Upper body cover of a low AGV, 300 a year; tooling money is tight. It carries no load but must lift straight off. Datum: the vehicle's centre, on the floor; the front is −x.

- Lower edge at z 77 meets a skirt 836 × 542 mm, corner radius 72, with a bulge 200 wide and 6 proud at mid-length on each side.
- A steel cover lies on top at z 210, held by M4 screws at (±368, ±155) and (±160, ±230), in threaded bosses that are bonded under the shell's top.
- Fixed to the frame by M5 screws, driven from above, at (±235, ±234). Their heads clamp 22 mm bosses, also bonded under the top.
- A battery lifts out through the top. It reaches x 374 within y −125 to 104, and x 347 out to y 191.
- Separate recessed panels: in front two ovals 63 × 94 at y ±135, z 155, a 70 × 72 camera panel at z 126, and a stop button at the top edge, 92 wide down to z 177. Behind, three of 110 × 64 at z 156, 136 apart.
- The bumper, 900 × 590 outside, must strike first. It runs round the two ends only, from x ±273 outward.

A body this large at 300 a year suits pressure forming: one hollow tool, and ABS with crisp edges. The wall is 3 mm. The sides lean in 3° so that it leaves the tool, and the top edge is rounded to 7 mm.

Recesses formed in the walls would lock on the tool. I rout plain windows instead and leave the panels to be bonded in behind. The stop button gets a notch with a bevelled rim at the front's top edge.

The bulges are formed in, with blended feet and crests, so the side runs on from the skirt.

The top keeps a rim under the steel cover. Its opening is 704 × 436, with a bay at the rear, out to x 385 over the middle 262 mm; that lets the battery's far end through. The rim has 5.5 mm holes for the cover's screws and 11 mm holes over the frame screws, through which their heads and the key pass. At 836 × 542 the shell stays 32 mm inside the bumper at the ends. The bulges stay 18 inside its width, but no bumper runs beside them: when the vehicle turns on the spot, a post or a leg 277 to 385 mm from its centre meets the shell first, and no switch trips. The shell can stay as drawn, but a switching edge must close the 546 mm gap on each side, at the bumper's full width, before the vehicle is built.

The part in CadQuery (millimetres):

```python
"""Shell."""

from math import atan, cos, degrees, radians, sin, tan
import cadquery as cq

CLEAR = {3: 3.4, 4: 4.5, 5: 5.5, 6: 6.6, 8: 9, 10: 11}
SIDES = (-1, 1)


def grid(dx, dy, x=0, y=0):
    return [(x + i * dx, y + j * dy) for i in SIDES for j in SIDES]


SHELL_L, SHELL_W, SHELL_R, WALL = 836, 542, 72, 3
CREASE_Z = 77
TOP_Z = 210
DRAFT = 3
TOP_R = 7
ARCH_R, ARCH_Z, ARCH_H, ARCH_BEVEL, ARCH_FOOT_R, ARCH_CREST_R = 100, 92, 6, 6, 7, 5
OPEN_L, OPEN_W, OPEN_R, BAY_X, BAY_Y = 704, 436, 30, 385, 131  # service opening, with a bay that lets the battery out
OVAL_W = 63
OVAL_H = 94
OVAL_Y = 135
OVAL_Z = 155
EYE_W = 70
EYE_H = 72
EYE_R = 10
EYE_Z = 126
NOTCH_TOP, NOTCH_FOOT, NOTCH_Z, NOTCH_R, NOTCH_X, NOTCH_BEVEL_X = 92, 72, 177, 6, -384, -410.5
PANEL_Z = 156
PANEL_WINDOW = (110, 64, 10)
PANEL_PITCH = 136
PANEL_YS = (-PANEL_PITCH, 0, PANEL_PITCH)
COVER_SCREWS = grid(368, 155) + grid(160, 230)
SHELL_POSTS = grid(235, 234)


def outline(points, radius=0):
    """A polygon with rounded corners; a third number on a point is its own radius."""
    sketch = cq.Sketch().polygon([p[:2] for p in (*points, points[0])])
    for p in points:
        if r := (p[2] if len(p) > 2 else radius):
            sketch.reset().vertices(cq.NearestToPointSelector((*p[:2], 0))).fillet(r)
    return sketch.reset()


def both_sides(half):
    """The points of an outline that is symmetric about x = 0."""
    return [*half, *((-p[0], *p[1:]) for p in reversed(half))]


NOTCH = both_sides([(NOTCH_FOOT / 2, NOTCH_Z, NOTCH_R), (NOTCH_TOP / 2, TOP_Z), (NOTCH_TOP / 2, TOP_Z + 20)])
OPENING = [(x, s * y, r) for s in SIDES for x, y, r in
           [(BAY_X, BAY_Y, 8), (OPEN_L / 2, BAY_Y, 8), (OPEN_L / 2, OPEN_W / 2, OPEN_R), (-OPEN_L / 2, OPEN_W / 2, OPEN_R)][::s]]
EYE = both_sides([(EYE_W / 2 - 10, EYE_Z - EYE_H / 2), (EYE_W / 2, EYE_Z - EYE_H / 2 + 10), (EYE_W / 2, EYE_Z + EYE_H / 2)])


def arch_half_width(inset):
    return ARCH_R - inset * tan(atan(ARCH_H / ARCH_BEVEL) / 2)


def blend_arches(body, inset, lean):
    """Rounds foot and crest of both arches; lean is that of the wall, outward with height."""
    low, high = body.val().BoundingBox().zmin, ARCH_Z + ARCH_R + 1
    for proud, r in ((0, ARCH_FOOT_R + inset), (ARCH_H, ARCH_CREST_R - inset)):

        def on_arch(edge):
            p = edge.positionAt(0.5)
            wall_y = SHELL_W / 2 + (p.z - CREASE_Z) * lean + proud - inset
            return abs(p.x) < ARCH_R + 1 and low + 0.1 < p.z < high - 0.1 and abs(abs(p.y) - wall_y) < 0.3

        body = body.edges().filter(on_arch).fillet(r)
    return body


def shell_body(inset=0, below=0):
    """The solid under the shell's skin; with inset, the room inside it."""
    grow = below * tan(radians(DRAFT)) - inset
    base = cq.Workplane("XY", origin=(0, 0, CREASE_Z - below))
    footprint = cq.Sketch().rect(SHELL_L + 2 * grow, SHELL_W + 2 * grow).vertices().fillet(SHELL_R + grow).reset()
    body = (
        base.placeSketch(footprint)
        .extrude(TOP_Z - inset - CREASE_Z + below, taper=DRAFT)
        .faces(">Z").edges().fillet(TOP_R - inset)
    )
    width = 2 * arch_half_width(inset)
    for side in SIDES:
        wall = cq.Plane(
            origin=(0, side * (SHELL_W / 2 - inset), CREASE_Z),
            xDir=(-side, 0, 0),
            normal=(0, side * cos(radians(DRAFT)), sin(radians(DRAFT))),
        )
        body = body.union(
            cq.Workplane(wall)
            .center(0, ARCH_Z - CREASE_Z - ARCH_R / 2)
            .slot2D(ARCH_R + width, width, 90)
            .extrude(ARCH_H, taper=degrees(atan(ARCH_BEVEL / ARCH_H)))
        )
    body = body.cut(base.rect(SHELL_L, 2 * SHELL_W).extrude(-2 * ARCH_R))
    return blend_arches(body, inset, -tan(radians(DRAFT)))


shell = shell_body().cut(shell_body(WALL, below=5))

top = cq.Workplane("XY", origin=(0, 0, TOP_Z))
shell = (
    shell.cut(top.placeSketch(outline(OPENING)).extrude(-2 * WALL))
    .cut(top.pushPoints(SHELL_POSTS).circle(CLEAR[10] / 2).extrude(-2 * WALL))
    .cut(top.pushPoints(COVER_SCREWS).circle(CLEAR[5] / 2).extrude(-2 * WALL))
)

# windows for the pods
front = cq.Workplane("YZ", origin=(-SHELL_L / 2, 0, 0))
shell = (
    shell.cut(front.pushPoints([(s * OVAL_Y, OVAL_Z) for s in SIDES]).slot2D(OVAL_H, OVAL_W, 90).extrude(14))
    .cut(front.placeSketch(outline(EYE, EYE_R)).extrude(14))
)

shell = shell.cut(cq.Workplane("YZ", origin=(NOTCH_X, 0, 0)).placeSketch(outline(NOTCH)).extrude(-40))

# bevel round the notch
notch_wire = outline(NOTCH).wires().val()
bevel = cq.Solid.makeLoft(
    [
        notch_wire.moved(cq.Location(cq.Plane.named("YZ", (NOTCH_BEVEL_X, 0, 0)))),
        notch_wire.offset2D(4, "intersection")[0].moved(cq.Location(cq.Plane.named("YZ", (NOTCH_BEVEL_X - 4, 0, 0)))),
    ],
    True,
)
shell = shell.cut(cq.Workplane(obj=bevel))

# windows for the rear pods
window_l, window_h, window_r = PANEL_WINDOW
windows = (
    cq.Sketch()
    .push([(y, PANEL_Z) for y in PANEL_YS])
    .rect(window_l, window_h)
    .reset()
    .vertices()
    .fillet(window_r)
    .reset()
)
shell = shell.cut(cq.Workplane("YZ", origin=(SHELL_L / 2, 0, 0)).placeSketch(windows).extrude(-14))

result = shell
```
